- Hinge pin for the front handle of a drive tray; 200,000 a year.
- Datum: mid-height of the handle, on the pin's axis.
- Handle: two steel flanges, 1 mm thick, outer faces at ±14 mm. Each has an oblong eye, 2.7 mm wide and 3.5 mm long.
- Between them: a plastic post, ±12.5 mm, with a 2.6 mm bore in which the pin may turn.
- A wire spring surrounds the pin inside the post, 3.7 mm inside diameter, its axis 0.55 mm off the pin's.
- The pin must hold the flanges from spreading, yet leave the handle free to swing and to slide along its eyes.
- Load: up to 180 N across the pin at each flange, when the open handle is pulled.
- It goes in from below, once handle and spring are in place, and is never taken out.
- Free height in the bay: ±16.25 mm.

A joint that is never undone and has little height to spare suits a semi-tubular rivet. It is cold headed from stainless 304 wire, and its hollow tail is rolled over once in place.

The shank is 2.5 mm, for 0.1 mm of play in the post and 0.2 mm across the eyes. It clears the spring by 0.05 mm. In shear, 180 N on 4.9 mm² is 37 MPa. The hollow is only 0.9 mm deep, so it ends within the upper flange and the shear plane between flange and post stays solid.

The head is 4.4 mm across and 0.8 mm high, wider than the lower eye is long. The rolled end is 3.3 mm across and 0.4 mm high; it bears on both long sides of the upper eye. Between them the grip is 28.2 mm, which leaves 0.2 mm so that the handle is not clamped. Overall it spans −14.9 to +14.5 mm.

CAD program (FreeCAD, mm):

```python
"""Pivot pin. As set: its hollow end is rolled over the upper flange."""

import FreeCAD as App
import Part
from FreeCAD import Vector

GAP = 0.1
LEVER_H = 28
MID = LEVER_H / 2
PIN_D, PIN_EDGE, DIMPLE_D, DIMPLE_DEPTH = 2.5, 0.15, 1.6, 0.9
PIN_HEAD_D, PIN_HEAD_H = 4.4, 0.8
FLARE_D, FLARE_H = 3.3, 0.4
GRIP = MID + GAP
LEVEL = GRIP + PIN_HEAD_H  # from the handle's mid-height down to the underside of the pin's head
PIN_STEM = [
    (DIMPLE_D / 2, GRIP + FLARE_H - DIMPLE_DEPTH + PIN_EDGE),
    (0, GRIP + FLARE_H - DIMPLE_DEPTH),
    (0, -LEVEL),
    (PIN_HEAD_D / 2 - 2 * PIN_EDGE, -LEVEL),
    (PIN_HEAD_D / 2, 2 * PIN_EDGE - LEVEL),
    (PIN_HEAD_D / 2, -GRIP),
    (PIN_D / 2, -GRIP),
]  # radius, z

top = GRIP + FLARE_H
profile = PIN_STEM + [
    (PIN_D / 2, GRIP),
    (FLARE_D / 2, GRIP),
    (FLARE_D / 2, top - PIN_EDGE),
    (FLARE_D / 2 - PIN_EDGE, top),
    (DIMPLE_D / 2 + PIN_EDGE, top),
    (DIMPLE_D / 2, top - PIN_EDGE),
]
outline = Part.makePolygon([Vector(r, 0, z) for r, z in profile + profile[:1]])
pin = Part.Face(outline).revolve(Vector(0, 0, 0), Vector(0, 0, 1), 360)

result = pin
Part.show(result)
```
